Along the front of the cutting deck hang ten rubber flaps, each 80 mm wide, 60 mm high and 5 mm thick, at a pitch of 82 mm. They let grass in and keep stones from flying out. I need whatever holds them from behind.

Heights are from the deck's top. The steel front wall is 4 mm thick and only 28 mm deep. One M6 screw per flap comes through it from the front, 19 mm down. The side walls stand 832 mm apart inside and reach down 41 mm; guarding at the front has to reach as low.

Inside, the blade tips pass 22 mm behind the flaps, 32 to 37 mm down, at 96 m/s. Flaps must not be drawn into them. The bend between the deck's top and its front wall ends 8 mm down.

There is no room for a spanner behind the flaps, and they are replaced often. One per machine, 300 a year, always wet.

One strip can do both jobs: clamp all ten flaps, and close the front where the deck's own wall is too short.

It is 826 mm long, which covers the whole row and leaves 3 mm to each side wall, enough to fit it. At 810 mm it would leave 11 mm: from 28 to 41 mm down, where the blades run, a gap 7 mm wide would then stand open between the last flap and the wall at each end, and a small stone could fly out. It rises 9 mm above the screws, to 10 mm below the deck's top, and so clears the bend. It reaches 22 mm below them, to 41 mm, level with the side walls. Above that edge, but for the 3 mm at each end, stones then meet steel before they meet rubber, and the flaps cannot fold back into the blades.

The thickness is 6 mm. That gives an M6 thread a full diameter of engagement, so the ten holes are tapped and no nuts are needed. It also leaves 16 mm to the blade tips.

At 300 a year it is laser cut from S235 and zinc plated.

The model, in build123d:

```python
"""Flap strip. The row of screws is y = 0, 19 mm below the deck's top; y points down, and z toward the blades."""

from build123d import *

DECK_WALL = 41
FLAPS = 10
FLAP_PITCH = 82
FLAP_SCREW_DROP = 19
STRIP_T, STRIP_H = 6, 18  # the front strip reaches down as far as the walls: it stops stones, and keeps the flaps out of the blades
flaps = FLAPS
below = DECK_WALL - FLAP_SCREW_DROP

with BuildPart() as strip:
    with BuildSketch():
        with Locations((0, -STRIP_H / 2)):
            RectangleRounded(flaps * FLAP_PITCH + 6, STRIP_H / 2 + below, 2, align=(Align.CENTER, Align.MIN))  # ends 3 short of each side wall
    extrude(amount=STRIP_T)
    with GridLocations(FLAP_PITCH, 0, flaps, 1):
        Hole(6 / 2)

result = strip.part
```
